Natural gas at 17.4 mbar (0.73 kg/m³, 38 MJ/m³) must be metered into an open burner so that its heat input lies between 16 and 21 kW. The metering part joins a flexible gas line below, which has a 15/16-16 captive nut and a 45° flared end, to a coupling above with a 1/2-14 NPT female thread tapped 15 mm deep. Pressure in the burner is only a few pascals, while the line may see 35 mbar. The part runs at about 70 °C in damp outdoor air. Because the sealant in the coupling's threads is warmed by the burner, it should be spared the supply pressure. 300 a year.

The heat range fixes the jet. A 3.4 mm hole has 9.1 mm², and with a discharge coefficient of 0.8 it passes 0.8 × 9.1 mm² × 69 m/s = 0.50 litres a second, or 19 kW. Losses in the line leave some room above 16 kW.

The jet is at the far end of the pipe thread. A 12 mm bore is drilled 41 mm up from the flare and stops short, leaving about 4 mm of metal for the jet. The whole pipe joint is then downstream, at burner pressure.

I turn it from brass C360 hexagon bar, which cuts cleanly and seals well on a metal flare. The hexagon is 25 mm across flats and 8 mm long, for a spanner. The 45° cone seals against the line without sealant. Run-out grooves 4 mm wide end both threads cleanly beside the hexagon, and a 1.5 mm chamfer starts the pipe thread.

CAD program (OpenSCAD, mm):

```openscad
/*
Orifice. Its jet lies before the burner's two pipe joints, so that their sealant bears no supply pressure.

Drawn upside down: the flare for the line points up, and the pipe thread for the coupling points down.
*/

$fn = 96;
eps = 0.01;

NPT_D = 21.3;
NPT_L = 19;
NPT_LEAD = 1.5;
FLARE_D = 23.8;
// run-out grooves
RELIEF_W = 4;
NPT_ROOT = 18.4;
FLARE_ROOT = 21.6;
JET_D = 3.4;  // 19 kW of natural gas at 17.4 mbar, less 4% for the losses in valve and lines
ORIFICE_DRILLED = 41;
FITTING_AF = 25;
FITTING_HEX = 8;
FITTING_BORE = 12;
HEX_EDGE = 1.5;
// from the hexagon to the cone's tip, and across that tip
FLARE_L = 20;
CONE_TIP = 13;
CONE_L = (FLARE_D - CONE_TIP) / 2;
TO_CONE = [0, 0, FITTING_HEX + FLARE_L];

module hexagon(across_flats) {
    circle(d = across_flats / cos(30), $fn = 6);
}

// A blind hole down from z = 0, with the drill's point beyond its depth.
module drill_hole(diameter, depth, point = 140) {
    r = diameter / 2;
    rotate_extrude()
        polygon([[0, eps], [0, -depth - r / tan(point / 2)], [r, -depth], [r, eps]]);
}

module nut() {
    flat = FITTING_AF / 2;
    intersection() {
        rotate_extrude()
            polygon([[0, 0], [flat, 0], [flat + 2 * HEX_EDGE, HEX_EDGE],
                     [flat + 2 * HEX_EDGE, FITTING_HEX - HEX_EDGE],
                     [flat, FITTING_HEX], [0, FITTING_HEX]]);
        linear_extrude(FITTING_HEX)
            hexagon(FITTING_AF);
    }
}

module flare() {
    root = FLARE_ROOT / 2;
    crest = FLARE_D / 2;
    translate([0, 0, FITTING_HEX])
        rotate_extrude()
            polygon([[0, -eps], [root, -eps], [root, RELIEF_W], [crest, RELIEF_W],
                     [crest, FLARE_L - CONE_L], [CONE_TIP / 2, FLARE_L], [0, FLARE_L]]);
}

module relief() {
    translate([0, 0, -RELIEF_W - eps])
        cylinder(d = NPT_ROOT, h = RELIEF_W + 2 * eps);
}

module thread() {
    r = NPT_D / 2;
    translate([0, 0, -NPT_L])
        rotate_extrude()
            polygon([[0, 0], [r - NPT_LEAD, 0], [r, NPT_LEAD],
                     [r, NPT_L - RELIEF_W], [0, NPT_L - RELIEF_W]]);
}

// Unbored: a pipe thread down from z = 0, a hexagon, and a flare.
module adapter() {
    nut();
    flare();
    relief();
    thread();
}

difference() {
    adapter();
    translate(TO_CONE)
        drill_hole(FITTING_BORE, ORIFICE_DRILLED);
    translate([0, 0, -NPT_L - eps])
        cylinder(d = JET_D, h = NPT_L + eps);
}
```
